Housing between the lower arm and forearm of a welding robot. Datum: elbow axis (y), x along the forearm, z up; the forearm axis lies at y 0, z 150.

- Elbow reducer: flange face y 34, body 133 mm, sixteen M6 on 147 mm; peak 1,029 N·m
- Its motor: face y 95, pilot 110 mm, four M8 on 145 mm
- Forearm reducer: face x 250, body 90 mm, twelve M4 on 102 mm; round it a collar with six M8 on 142 mm, carrying 140 N·m static
- Forearm motor: 60 mm square, 125 mm long, axis z 244, on a 92 × 64 mm plate at x 175; belt at x 197
- Feeder plate, 4 mm thick: its top rises forwards at 10° from x 0, z 292; four M8 at 188 and 208 mm along it, y −8 and +24
- Lower arm's hub reaches y 11; its 32 mm stop pin stands at x −12, z −140
- A 16 mm cable bundle enters from the −y side; one branch leaves along the forearm axis, another through the +y side to both motors and the feeder
- Hands must reach belt and plugs; spatter; 400 a year

Two drives cross here at right angles, with a belt and cables between them. One hollow casting keeps both axes in a single piece. A356, sand cast round three cores and heat treated, keeps the weight off the joints below.

The cores form the elbow reducer's grease room, the belt and cable room, and an open bay for the forearm motor. Most walls are about 8 to 18 mm. The ring round the elbow reducer's seat is 29 mm or more, the rear corner behind it is solid, about 65 mm through, and the feeder's pad is about 42 mm thick: the foundry must feed and chill all three, or they will shrink and turn porous. A window on each side gives access and supports the cores.

The elbow reducer's seat and its motor's pilot are bored from the same side, so they share one axis. Sixteen M6 at 13 kN hold 16 × 13,000 × 0.0735 × 0.12 = 1.8 kN·m by friction, against a peak of 1,029 N·m.

The near face stands at y 15, clear of the lower arm's hub by 4 mm. The rear corner reaches 139 mm from the axis, so it meets the stop pin. The feeder's pad is milled at its 10° tilt.

The part in build123d (millimetres):

```python
"""Elbow."""

import math
from collections import namedtuple
from functools import cache
from build123d import *

Cut = namedtuple("Cut", "kind size at top floor cored lead", defaults=(0, 0))
Motor = namedtuple("Motor", "square corners length brake encoder flange pilot pilot_h pcd screw count shaft shaft_l")
Cycloidal = namedtuple("Cycloidal", "flange body length flange_from flange_to pcd count screw out out_pcd out_count out_screw")
StrainWave = namedtuple("StrainWave", "flange body length flange_from flange_to pcd count screw out proud out_pcd out_count shaft")
CENTRE = ((0, 0),)
PITCH = {3: 0.5, 4: 0.7, 5: 0.8, 6: 1, 8: 1.25, 10: 1.5, 12: 1.75, 16: 2, 18: 1}  # coarse, but for M18


def polar(radius, angle, centre=(0, 0)):
    return centre[0] + radius * math.cos(math.radians(angle)), centre[1] + radius * math.sin(math.radians(angle))


def ring(pcd, count, start=0, centre=(0, 0)):
    return [polar(pcd / 2, start + 360 * k / count, centre) for k in range(count)]


def grid(us, vs):
    return [(u, v) for u in us for v in vs]


def oblong(u0, u1, v0, v1, radius=0):
    """An outline is a list of corners (u, v, radius), anticlockwise."""
    return [(u0, v0, radius), (u1, v0, radius), (u1, v1, radius), (u0, v1, radius)]


def faced(corners, top, floor):
    """An open face, cut from the level of its stock to its own."""
    return Cut("face", corners, CENTRE, top, floor)


def pocket(corners, top, floor, cored=0):
    return Cut("pocket", corners, CENTRE, top, floor, cored)


def recess(d, top, floor, cored=0, at=CENTRE):
    return Cut("recess", d, at, top, floor, cored)


def seat(d, top, floor, cored=0, at=CENTRE, lead=0.8):
    """An H7 bore with a lead-in."""
    return Cut("seat", d, at, top, floor, cored, lead)


def mouth(d, top, floor, at=CENTRE, lead=0.8):
    """The lead-in of a seat that is bored from its other end."""
    return Cut("mouth", d, at, top, floor, 0, lead)


def sunk(d, at, top, floor):
    return Cut("counterbore", d, at, top, floor)


def reamed(d, at, top, floor):
    return Cut("ream", d, at, top, floor)


def tapped(m, at, top, floor, pitch=None):
    return Cut("tap", (m, pitch or PITCH[m]), at, top, floor)


ELBOW_OFFSET = 150
FEED_TILT, FEED_HEIGHT = 10, 292
FLOOR = Location()
FEED_ON_ELBOW = Pos(0, 0, FEED_HEIGHT) * Rot(0, -FEED_TILT, 0)
DRAFT, STOCK = 1.2, 3  # machining stock; the castings' upright walls get draft
FLANGE_DOWEL = (5, 12)
ZERO_PIN = 8
MOTOR_1 = Motor(130, 164, 160, 32, 30, 12, 110, 5, 145, 8, 4, 22, 45)  # 1.5 kW
MOTOR_3 = MOTOR_1._replace(length=150)
REDUCER_3 = Cycloidal(159, 133, 65, 30, 46, 147, 16, 6, 112, 82, 9, 10)
REDUCER_4 = StrainWave(115, 90, 48.5, 12, 21, 102, 12, 4, 76, 4, 57, 12, 35)  # size 25, hollow
J4_CENTRES = 94.14
J3_OUTPUT = -12
J3_ZERO = 90
ELBOW_NEAR, ELBOW_FAR, CASE_SIDE, CASE_FRONT, ELBOW_WALL = 15, 95, -105, 250, 8
ELBOW_BODY = [(0, 0, 98), (160, 90, 26), (160, 180, 20), (10, 180, 20), (-84, 85, 20)]
ELBOW_ROOM = [(115, 20, 10), (170, 90, 0), (170, 190, 0), (8, 190, 12), (-72, 104, 10), (55, 90, 40)]
ELBOW_LUG, ELBOW_BOSS, ELBOW_BOSS_D, ELBOW_BOSS_FACE = [(30, -85, 0), (48, -110, 4), (68, -98, 4), (58, -68, 0)], (24, 114), 22, 3
CASE = [(149, 55, 16), (256, 55, 16), (256, 292, 16), (125, 292, 16), (107, 128, 16)]
CASE_ROOM = [(157, 68, 10), (236, 68, 10), (236, 280, 10), (185, 280, 10), (185, 191, 4), (127, 191, 6), (120, 131, 10)]
CASE_WINDOW = [(161, 82, 10), (222, 82, 10), (222, 186, 10), (135, 186, 10), (131, 135, 10)]
J4_MOTOR_SEAT = 175
J4_MOTOR_AT = (0, ELBOW_OFFSET + J4_CENTRES)
MOTOR_BAY = [(90, 201, 0), (J4_MOTOR_SEAT + 2, 201, 5), (J4_MOTOR_SEAT + 2, 216, 0), (J4_MOTOR_SEAT - STOCK, 224, 0), (J4_MOTOR_SEAT - STOCK, 340, 0), (90, 340, 0)]
MOTOR_BAY_SIDE = -54
J4_PLATE_SCREWS = grid((-38, 38), (-20, 20))
FAR_WINDOW = oblong(52, 148, 104, 176, 12)
FAR_SCREWS = grid((44, 100, 156), (96, 184))
J3_GREASE = (65, 0)
J3_GREASE_SEAT = -94
FEED_PAD, FEED_SCREWS, FEED_SHEET = oblong(177, 219, -50, -1, 3), grid((188, 208), (-8, 24)), 4
SIDE_SCREWS = [(234, 72), (238, 175), (234, 277), (140, 277), (128, 200), (120, 134)]
GUARD_WAY = -37.5
GUARD_HOLES = [(82, 58), (82, 132)]
GUARD_SCREWS = [polar(math.hypot(*p), math.degrees(math.atan2(p[1], p[0])) + GUARD_WAY) for p in GUARD_HOLES]
COLLAR_PCD, J4_AT, FRONT_PANEL = 142, (0, ELBOW_OFFSET), oblong(-92, 80, 246, 280, 10.5)
J3_CASE_FACE = J3_OUTPUT + REDUCER_3.flange_to
COLLAR_DOWEL_WAY = 30  # clocks the collar, which carries the zeroing hole of J4
ELBOW_CUTS = {
    "+Y": [faced(oblong(-105, 256, -100, 96), ELBOW_FAR + STOCK, ELBOW_FAR), mouth(MOTOR_3.pilot, ELBOW_FAR, 80), tapped(8, ring(MOTOR_3.pcd, 4, 100), ELBOW_FAR, 79)],
    ("+Y", FLOOR): [faced(oblong(-105, 256, 96, 292), ELBOW_FAR + STOCK, ELBOW_FAR), tapped(4, FAR_SCREWS + GUARD_SCREWS, ELBOW_FAR, 84)],
    "-Y": [faced(oblong(107, 256, 55, 292), CASE_SIDE - STOCK, CASE_SIDE), tapped(4, SIDE_SCREWS, CASE_SIDE, -96),
           recess(162, ELBOW_NEAR, J3_CASE_FACE, 124), seat(REDUCER_3.body, J3_CASE_FACE, 55, 124),
           seat(MOTOR_3.pilot, 80, ELBOW_FAR + 1, 102, lead=0), tapped(6, ring(REDUCER_3.pcd, 16, 11.25), J3_CASE_FACE, 50),
           reamed(ZERO_PIN, [(0, -J3_ZERO)], ELBOW_NEAR, ELBOW_NEAR + 10)],
    "+X": [faced(oblong(CASE_SIDE, ELBOW_FAR, 55, 295), 256, CASE_FRONT), seat(REDUCER_4.body, CASE_FRONT, 235, 82, [J4_AT]),
           tapped(4, ring(REDUCER_4.pcd, 12, 15, J4_AT), CASE_FRONT, 241), tapped(8, ring(COLLAR_PCD, 6, 0, J4_AT), CASE_FRONT, 233),
           reamed(FLANGE_DOWEL[0], [polar(COLLAR_PCD / 2, COLLAR_DOWEL_WAY, J4_AT)], CASE_FRONT, CASE_FRONT - 6), pocket(FRONT_PANEL, CASE_FRONT, CASE_FRONT - 2)],
    "-X": [pocket(oblong(-53, 110, 217.5, 305, 10.5), J4_MOTOR_SEAT - STOCK, J4_MOTOR_SEAT), recess(56, J4_MOTOR_SEAT, 186, 0, [J4_MOTOR_AT]),
           tapped(5, [(y, J4_MOTOR_AT[1] + z) for y, z in J4_PLATE_SCREWS], J4_MOTOR_SEAT, 187),
           sunk(16, [J3_GREASE], -98, J3_GREASE_SEAT), tapped(10, [J3_GREASE], J3_GREASE_SEAT, -60, 1)],
    ("+Z", FEED_ON_ELBOW): [faced(oblong(177, 219, -38, 38), -1, -FEED_SHEET), tapped(8, FEED_SCREWS, -FEED_SHEET, -23)]}


def on(side, u=0, v=0, level=0, turn=0):
    """A place whose z points to a side such as "-Y"; its x is u, turned about z."""
    k = "XYZ".index(side[1])
    origin = [u, v]
    origin.insert(k, level)
    normal = [(i == k) * (1 if side[0] == "+" else -1) for i in range(3)]
    return Location(Plane(origin, (0, 1, 0) if k == 0 else (1, 0, 0), normal)) * Rot(0, 0, turn)


def closed(arcs):
    """The face inside a chain of corners and arcs (start, middle, end), joined by straight lines."""
    edges = []
    for arc, after in zip(arcs, arcs[1:] + arcs[:1]):
        if len(arc) == 3:
            edges.append(Edge.make_three_point_arc(*arc))
        if (after[0] - arc[-1]).length > 1e-6:
            edges.append(Edge.make_line(arc[-1], after[0]))
    return Face(Wire(edges))


def outline(corners, inset=0):
    """A polygon with rounded corners, drawn in by inset."""
    arcs = []
    for before, corner, after in zip(corners[-1:] + corners, corners, corners[1:] + corners[:1]):
        at = Vector(corner[:2])
        come, go = (at - Vector(before[:2])).normalized(), (Vector(after[:2]) - at).normalized()
        half = math.atan2(come.cross(go).Z, come.dot(go)) / 2
        inward = Vector(0, 0, 1).cross(come + go).normalized()
        at += inward * (inset / math.cos(half))
        radius = max(corner[2] - math.copysign(1, half) * inset, 0) if corner[2] else 0
        leg, rise = radius * abs(math.tan(half)), math.copysign(radius, half) * (1 / math.cos(half) - 1)
        arcs.append([at - come * leg, at + inward * rise, at + go * leg] if radius else [at])
    return closed(arcs)


def girdle(circles, inset=0):
    """The outline that runs anticlockwise round circles (u, v, radius); a negative radius is a hollow."""
    ways = [math.degrees(math.atan2(b[1] - a[1], b[0] - a[0]) - math.acos((a[2] - b[2]) / math.dist(a[:2], b[:2])))
            for a, b in zip(circles, circles[1:] + circles[:1])]
    arcs = []
    for circle, come, go in zip(circles, ways[-1:] + ways, ways):
        turn = (go - come) % 360 - 360 * (circle[2] < 0)
        arcs.append([Vector(polar(circle[2] - inset, come + turn * k / 2, circle)) for k in range(3)])
    return closed(arcs)


def disc(d, at=(0, 0)):
    return Face(Wire.make_circle(d / 2, Plane((*at, 0))))


def prism(axis, shape, start, end, draft=0, edge=0):
    """An outline drawn along an axis from level start to end. It narrows by draft, and its far edge is rounded."""
    face = shape if isinstance(shape, Face) else outline(shape)
    side = "-+"[end > start] + axis
    if side in ("-X", "+Y", "-Z"):
        face = face.mirror(Plane.XZ)
    with BuildPart() as part:
        extrude(face if face.normal_at().Z > 0 else -face, abs(end - start), taper=draft)
        if edge:
            fillet(part.faces().filter_by(Plane.XY).sort_by(Axis.Z)[-1].edges(), edge)
    return on(side, level=start) * part.part


def chamfered(profile):
    """The points of a turned outline, with its chamfers."""
    points = []
    for before, corner, after in zip(profile[-1:] + profile, profile, profile[1:] + profile[:1]):
        if len(corner) == 2:
            points.append(corner)
        else:
            points += [tuple(c + (o - c) * corner[2] / math.dist(corner[:2], other[:2]) for c, o in zip(corner[:2], other)) for other in (before, after)]
    return points


def turned(profile, axis="Z", at=(0, 0)):
    with BuildPart() as part:
        with BuildSketch(Plane.XZ):
            with BuildLine():
                Polyline(chamfered(profile), close=True)
            make_face()
        revolve(axis=Axis.Z)
    return on("+" + axis, *at) * part.part


def cut(shapes):
    add(shapes, mode=Mode.SUBTRACT)


def pilot_hole(feature):
    """The drill under a tap or reamer, and how much deeper its full diameter goes."""
    return (round((feature.size[0] - feature.size[1]) * 10 + 0.01) / 10, 2 * feature.size[1]) if feature.kind == "tap" else (feature.size - 0.2, 1)


def machine(sides):
    """Takes the faces, seats and holes of each side off the part that is being built."""
    for key, features in sides.items():
        side, place = key if isinstance(key, tuple) else (key, Location())
        axis, up = side[1], 1 if side[0] == "+" else -1
        for feature in features:
            top, floor = feature.top + up * 0.5, feature.floor
            if feature.kind in ("face", "pocket", "wall"):
                cut(place * prism(axis, feature.size, floor, top))
                continue
            r = (feature.size[0] if feature.kind == "tap" else feature.size) / 2
            mouth = [(r + feature.lead + 0.5, top), (r, feature.top - up * feature.lead)] if feature.lead else [(r, top)]
            end = [(r, floor - up), (0, floor - up)] if feature.kind == "drill" else [(r, floor), (0, floor)]
            if feature.kind in ("tap", "ream"):
                drill, deeper = pilot_hole(feature)
                end = [(r, floor), (drill / 2, floor), (drill / 2, floor - up * deeper), (0, floor - up * (deeper + drill / 2 * math.tan(math.radians(20))))]
            tool = turned([(0, top), *mouth, *end], axis)
            cut([place * Pos(on("+" + axis, *at).position) * tool for at in feature.at])


@cache
def elbow_form():
    with BuildPart() as elbow:
        add(prism("Y", CASE, ELBOW_NEAR, CASE_SIDE - STOCK, DRAFT, 4))
        add(prism("Y", CASE, ELBOW_NEAR, ELBOW_FAR + STOCK, DRAFT, 8))
        add(prism("Y", girdle(ELBOW_BODY), ELBOW_NEAR, ELBOW_FAR + STOCK, DRAFT, 6))
        add([prism("Y", ELBOW_LUG, ELBOW_NEAR, 45, DRAFT), prism("Y", disc(ELBOW_BOSS_D, ELBOW_BOSS), ELBOW_NEAR, ELBOW_BOSS_FACE, 10)])
        for end in (-38, 38):
            add(FEED_ON_ELBOW * prism("Y", FEED_PAD, ELBOW_NEAR, end, DRAFT))
    return elbow.part


@cache
def elbow_room():
    """The bay of the J4 motor, the belt and cable room, and the grease room of J3"""
    with BuildPart() as room:
        add(prism("Y", CASE_ROOM, CASE_SIDE + 10, ELBOW_FAR - ELBOW_WALL))
        fillet(room.faces().filter_by(Plane.XZ).edges(), 3)
        add(prism("Y", ELBOW_ROOM, ELBOW_NEAR + ELBOW_WALL, ELBOW_FAR - ELBOW_WALL - 1))
        add(prism("Y", CASE_WINDOW, CASE_SIDE - STOCK - 1, -80))
        add(prism("Y", FAR_WINDOW, 70, ELBOW_FAR + STOCK + 1))
        add(prism("Y", oblong(142, 200, 180, 270, 10), CASE_SIDE + 14, MOTOR_BAY_SIDE - ELBOW_WALL))
        add(prism("X", disc(84, J4_AT), 220, 260))
        add(prism("Y", MOTOR_BAY, ELBOW_FAR + STOCK + 1, MOTOR_BAY_SIDE, 0, 3))
        add(turned([(0, 14), (78, 14), (78, J3_CASE_FACE - STOCK), (63, J3_CASE_FACE - STOCK), (63, 80, 4), (52, 80), (52, 99), (0, 99)], "Y"))
    return room.part


with BuildPart() as elbow:
    add(elbow_form())
    cut(elbow_room())
    machine(ELBOW_CUTS)

result = elbow.part
```
